- Holds the small motor that turns a robot's tool flange, and is clamped between the tilting wrist body and the reducer's housing.
- Datum: the twist axis; x along the wrist's bend axis.
- Both neighbours are 68 mm across, with flats at x = ±27.5 where they swing inside a fork.
- Four long M3 screws pass through at (±14, ±26.5).
- Two 3 mm dowels, pressed into the wrist body, pass through at (0, ±29.5) and line up all three pieces.
- Motor: 30 mm spigot, 2.5 mm high; four M3 × 10 screws on a 46 mm circle, at 45° to x, come through its 5 mm flange. Nothing may stand out on the reducer's side.
- Peak torque through the stack is 10 N m.
- 800 a year.

Motor and reducer share this plate as their link, so its bore and faces must be true. It is turned from 6061 as a ring, 30 mm inside and 68 mm outside, and the mill adds holes and flats.

The motor's screws give the thickness. An M3 × 10 leaves 5 mm beyond the motor's flange, so a 5 mm plate, tapped through, uses all the thread and the tip ends flush.

The dowel holes are 3.02 mm, so the plate slides on by hand, and lie within 0.01 mm of true position, since they decide how well the motor centres on the reducer. Their load is small: 10 N m over 59 mm is 170 N each, or 24 MPa. The flats are 55 mm apart, flush with both neighbours, so the plate takes nothing from the fork's clearance.

The part in build123d (millimetres):

```python
"""Twist motor plate."""

import math
from typing import NamedTuple
from build123d import *

DRAFT = 1.5
STOCK = 1.5
LEAD_IN = 0.5
SLIP = 0.02  # a pilot, or a dowel that centres, is so much under its bore
PITCH = {3: 0.5, 4: 0.7, 5: 0.8, 6: 1, 8: 1.25, 10: 1.5}
CLEARANCE = {3: 3.4, 4: 4.5, 5: 5.5, 6: 6.6, 8: 9, 10: 11}
HEAD = {3: 5.5, 4: 7, 5: 8.5, 6: 10, 8: 13, 10: 16}  # ISO 4762
WRIST_R = 34
WRIST_HALF = 27.5
WRIST_FACE = 31
HOUSING_X = (36, 76.5)
NOSE_SCREWS = [(y, z) for y in (-14, 14) for z in (-26.5, 26.5)]
NOSE_DOWELS = [(0, -29.5), (0, 29.5)]


class Motor(NamedTuple):
    """An enclosed AC servo motor with brake and absolute encoder."""
    name: str
    watts: int
    frame: float
    spigot: float
    pcd: float
    screw: int
    shaft: float
    shaft_length: float
    stator: float
    brake: tuple  # diameter, length
    encoder: tuple


MOTOR_100 = Motor("Motor 100 W", 100, 40, 30, 46, 3, 8, 25, 52, (36, 28), (34, 18))
MOTOR_30 = MOTOR_100._replace(name="Motor 30 W", watts=30, shaft=6, shaft_length=16, stator=42)  # 88 long
X, Y, Z = Vector(1, 0, 0), Vector(0, 1, 0), Vector(0, 0, 1)
UP = (Align.CENTER, Align.CENTER, Align.MIN)


def ring(pcd, count, start=0.0, centre=(0, 0)):
    """The places on a bolt circle."""
    turns = [math.radians(start + 360 * k / count) for k in range(count)]
    return [(centre[0] + pcd / 2 * math.cos(t), centre[1] + pcd / 2 * math.sin(t)) for t in turns]


def on_x(x, spots):
    return [Vector(x, y, z) for y, z in spots]


def on_z(z, spots):
    return [Vector(x, y, z) for x, y in spots]


def oblong(u0, u1, v0, v1, r):
    """The outline of a rectangle with round corners."""
    return [(u0 + r, v0 + r, r), (u1 - r, v0 + r, r), (u1 - r, v1 - r, r), (u0 + r, v1 - r, r)]


def outline(circles):
    """The face inside an outline of arcs and tangents."""
    if len(circles) == 1:
        return Face(Wire.make_circle(circles[0][2], Plane(origin=circles[0][:2])))
    pairs = list(zip(circles, circles[1:] + circles[:1]))
    normals = [math.atan2(b[1] - a[1], b[0] - a[0]) - math.acos((a[2] - b[2]) / math.dist(a[:2], b[:2])) for a, b in pairs]
    point = lambda c, t: Vector(c[0] + c[2] * math.cos(t), c[1] + c[2] * math.sin(t))
    edges = []
    for k, (a, b) in enumerate(pairs):
        before, after = normals[k - 1], normals[k]
        turn = (after - before) % math.copysign(math.tau, a[2])
        edges += [Edge.make_three_point_arc(point(a, before), point(a, before + turn / 2), point(a, after)), Edge.make_line(point(a, after), point(b, after))]
    return Face(Wire(edges))


def slab(circles, axis, start, end, draft=DRAFT, edge=0):
    """An outline drawn from start to end along an axis. It narrows by the draft, and its far edge is rounded."""
    plane = Plane(axis * start, x_dir=Y if axis == X else X, z_dir=axis * (end - start))
    way = plane.y_dir.dot(Y if axis == Z else Z)
    circles = circles if way > 0 else [(u, -v, r) for u, v, r in reversed(circles)]
    with BuildPart() as body:
        extrude(outline(circles), amount=abs(end - start), dir=Z, taper=draft)
        if edge:
            fillet(body.faces().sort_by(Axis.Z)[-1].edges(), edge)
    return plane.location * body.part


def turned(profile):
    """A half section in the XZ plane from corners (radius, z) or (radius, z, chamfer)."""
    points = []
    for k, corner in enumerate(profile):
        here = Vector(corner[0], 0, corner[1])
        beside = [Vector(p[0], 0, p[1]) for p in (profile[k - 1], profile[(k + 1) % len(profile)])]
        points += [here + (p - here).normalized() * corner[2] for p in beside] if len(corner) > 2 else [here]
    return Face(Wire.make_polygon(points))


class Cut(NamedTuple):
    """A machined feature. It starts at each point of at and goes depth into the metal, against out.
    face: d is (width, height), and the stock above the point comes off. spot: the same, round. well: a square pocket, d is (width, corner).
    pocket, seat (milled and bored, with a lead-in), bore (drilled and bored), slot (between two points), drill, ream and tap: d is the diameter.
    channel: a slot that a smaller cutter mills flank by flank. edge: a chamfer round a face or a through hole; d is the outline that the cutter's point follows."""
    name: str
    kind: str
    at: list
    out: Vector
    d: object
    depth: float = STOCK
    through: bool = False
    countersink: float = 0

    @property
    def pitch(self):
        return PITCH[self.d]

    def planes(self):
        return [Plane(p, x_dir=Y if abs(self.out.X) > 0.5 else X, z_dir=self.out) for p in self.at]

    @property
    def pilot(self):
        """Diameter and full depth of the hole that is drilled first."""
        if self.kind == "tap":
            return round(self.d - self.pitch + 0.01, 1), self.depth + 3 * self.pitch
        return (round(self.d - 0.2, 1), self.depth + 1) if self.kind == "ream" else (self.d, self.depth)


def edge_groove(cut, reach=2.5):
    """The vee that a chamfer mill sweeps along its path."""
    axis = Vector(*map(abs, cut.out))
    tip, face = (p.dot(axis) for p in (cut.at[0] - cut.out * cut.depth, cut.at[0]))
    path = slab(cut.d, axis, tip, face, 0).faces().sort_by(Axis(cut.at[0], cut.out))[0].outer_wire()
    point, across = path @ 0, cut.out.cross(path % 0)
    with BuildPart() as groove:
        sweep(Face(Wire.make_polygon([point, *[point + (cut.out + across * way) * reach for way in (1, -1)]])), path)
    return groove.part


def machine(cuts):
    """Takes the machined features out of the part that is being built."""
    for cut in cuts:
        if cut.kind == "edge":
            add(edge_groove(cut), mode=Mode.SUBTRACT)
            continue
        with BuildPart() as tool:
            if cut.kind == "face":
                Box(*cut.d, cut.depth + 1, align=UP)
            elif cut.kind == "spot":
                Cylinder(cut.d / 2, cut.depth + 1, align=UP)
            elif cut.kind == "well":
                half = cut.d[0] / 2
                extrude(outline(oblong(-half, half, -half, half, cut.d[1])), amount=cut.depth, dir=-Z)
            elif cut.kind in ("slot", "channel"):
                end = cut.planes()[0].to_local_coords(cut.at[1])
                extrude(outline([(0, 0, cut.d / 2), (end.X, end.Y, cut.d / 2)]), amount=cut.depth, dir=-Z)
            else:
                r = cut.d / 2
                edge = LEAD_IN if cut.kind == "seat" else cut.countersink / 2 - r
                mouth = [(r + edge, 0), (r, -edge)] if edge > 0 else [(r, 0)]
                floor = [(0, -cut.depth)]
                if cut.kind in ("tap", "ream") and not cut.through:
                    d, deep = cut.pilot
                    floor = [(d / 2, -cut.depth), (d / 2, -deep), (0, -deep - d / 2 * math.tan(math.radians(20)))]
                revolve(turned([(0, 0), *mouth, (r, -cut.depth), *floor]), Axis.Z)
        add([plane.location * tool.part for plane in cut.planes()[:1 if cut.kind in ("slot", "channel") else None]], mode=Mode.SUBTRACT)


def turned_piece(profile, cuts=()):
    with BuildPart() as piece:
        revolve(turned(profile), Axis.Z)
        machine(cuts)
    return piece.part


def sleeve(bore, d, z0, z1, edge=0.3):
    return [(bore / 2, z0), (d / 2, z0, edge), (d / 2, z1, edge), (bore / 2, z1)]


def seated_ring(bore, d, z0, z1, edge=0.3):
    return [(bore / 2, z0, LEAD_IN), *sleeve(bore, d, z0, z1, edge)[1:3], (bore / 2, z1, LEAD_IN)]


def screw_holes(spots, m, top, bottom, sunk=0):
    """Clearance holes along z, counterbored if the heads are sunk."""
    heads = [Cut("counterbores", "pocket", on_z(top, spots), Z, HEAD[m] + 1, sunk)] if sunk else []
    return [Cut("screw holes", "drill", on_z(top, spots), Z, CLEARANCE[m], top - bottom, True), *heads]


def flats(z0, z1):
    """Two flats let the wrist swing between the cheeks of the fork."""
    return [Cut("flat", "face", on_x(way * WRIST_HALF, [(0, (z0 + z1) / 2)]), X * way, (1.25 * WRIST_R, z1 - z0 + 2), WRIST_R - WRIST_HALF) for way in (1, -1)]


TWIST_PLATE_T = HOUSING_X[0] - WRIST_FACE
TWIST_MOTOR_PLATE = (seated_ring(MOTOR_30.spigot, 2 * WRIST_R, WRIST_FACE, HOUSING_X[0]), [
    *screw_holes(NOSE_SCREWS, 3, HOUSING_X[0], WRIST_FACE),
    Cut("motor screws", "tap", on_z(HOUSING_X[0], ring(MOTOR_30.pcd, 4, 45)), Z, 3, TWIST_PLATE_T, True),
    Cut("nose dowels", "ream", on_z(HOUSING_X[0], NOSE_DOWELS), Z, 3 + SLIP, TWIST_PLATE_T, True),
    *flats(WRIST_FACE, HOUSING_X[0])])

result = turned_piece(*TWIST_MOTOR_PLATE)
```
